A toy cannon shoots a 3 g dart at about 5 m/s, with 0.05 J at most. It will hit faces and furniture, so its stiff ABS shaft needs a safe front end.

- Datum: the head's rear face, Z towards the target.
- The shaft enters at z = 0 and ends at z = 15. It is 4.2 mm across, but 2.8 mm from z = 10 to z = 13.
- The loaded dart stands 0.6 mm ahead of the muzzle, whose ring is 13 mm across.
- Room over the deck: 16 mm across.
- The shaft weighs about 1 g, which leaves 2 g for the head.
- The head must not come off when a child pulls or chews it.
- One for each toy, 50,000 a year.

Soft material has to meet the target first and must never leave the shaft. Moulding TPE over the shaft does the first. It also flows into the 2.8 mm groove and locks behind the barb, but that lock alone is too weak for the second. The barb's ledge is only 7.7 mm², so the 90 N pull usual in toy tests would load it with about 12 MPa, more than a soft TPE bears. The TPE must therefore be a grade that bonds to ABS as it is moulded, still with no glue. Over the 185 mm² round the shaft, 90 N then ask about 0.5 MPa of the bond. How hard a child can pull before it tears is to be tested.

The head is 22 mm long, so 7 mm of soft material lies ahead of the shaft's end. It is 13 mm across, like the muzzle ring, with a 4.5 mm radius at the nose.

A solid head would be too heavy. Pockets on two sides take out about a quarter of it, for roughly 1.8 g. They leave a web 6.4 mm wide, which is 1.1 mm over the shaft, and a 1.4 mm fin on each side. The rear 2.5 mm stay whole.

The shaft lies in the parting as an insert. Each mould half forms the pockets of its own side, so there are no side cores. The gate is in the nose.

The model, in FreeCAD:

```python
"""Dart head. Soft, with a pocket above and below a fin on each side; moulded over the shaft's core.

The origin is on the axis, 7.5 mm ahead of the head's rear face."""

import math

import FreeCAD as App
import Part
from FreeCAD import Vector

DRAFT = 0.6  # degrees
SHAFT_D = 4.2
HEAD_D, HEAD_L, HEAD_NOSE_R, HEAD_NECK_D, HEAD_NECK_L, HEAD_GROOVE = 13.0, 22.0, 4.5, 12.0, 5.5, 0.8
HEAD_WEB, HEAD_FIN, HEAD_POCKET_H, HEAD_POCKET_END = 6.4, 1.4, 8.0, 2.5
CORE_L, KEY_D, KEY_L, BARB_L = 15.0, 2.8, 3.0, 2.0  # the head keys into a groove behind the barb


def turned(*corners):
    """A solid of revolution about Z through corners (diameter, z)."""
    points = [Vector(d / 2, 0, z) for d, z in corners]
    profile = Part.Face(Part.makePolygon(points + points[:1]))
    return profile.revolve(Vector(0, 0, 0), Vector(0, 0, 1), 360)


def make_core():
    """The barbed core of the shaft."""
    barb = CORE_L / 2
    key = barb - BARB_L - KEY_L
    return turned((0, -barb), (SHAFT_D, -barb), (SHAFT_D, key), (KEY_D, key), (KEY_D, barb - BARB_L),
                  (SHAFT_D, barb - BARB_L), (SHAFT_D, barb), (0, barb))


def make_pocket(side, half):
    """A pocket beside the fin, widening outwards from the web."""
    sections = []
    for depth in (0, HEAD_D / 2):
        grow = depth * math.tan(math.radians(2 * DRAFT))
        y = side * (HEAD_WEB / 2 + depth)
        x1, x2 = half * (HEAD_FIN / 2 - grow), half * (HEAD_POCKET_H / 2 + grow)
        z1 = back + HEAD_POCKET_END - grow
        z2 = back + HEAD_POCKET_END + HEAD_L + grow
        sections.append(Part.makePolygon([Vector(x1, y, z1), Vector(x2, y, z1), Vector(x2, y, z2),
                                          Vector(x1, y, z2), Vector(x1, y, z1)]))
    return Part.makeLoft(sections, True, True)


back = -CORE_L / 2
tip, body = back + HEAD_L, back + HEAD_NECK_L
head = turned((0, back), (HEAD_NECK_D, back), (HEAD_NECK_D, body - HEAD_GROOVE), (HEAD_NECK_D - HEAD_GROOVE, body - HEAD_GROOVE / 2),
              (HEAD_D, body + HEAD_GROOVE / 2), (HEAD_D, tip), (0, tip))
head = head.makeFillet(HEAD_NOSE_R, [e for e in head.Edges if e.CenterOfMass.z > tip - 0.01])
for side in (1, -1):
    for half in (1, -1):
        head = head.cut(make_pocket(side, half))
head = head.cut(make_core())

result = head
Part.show(result)
```
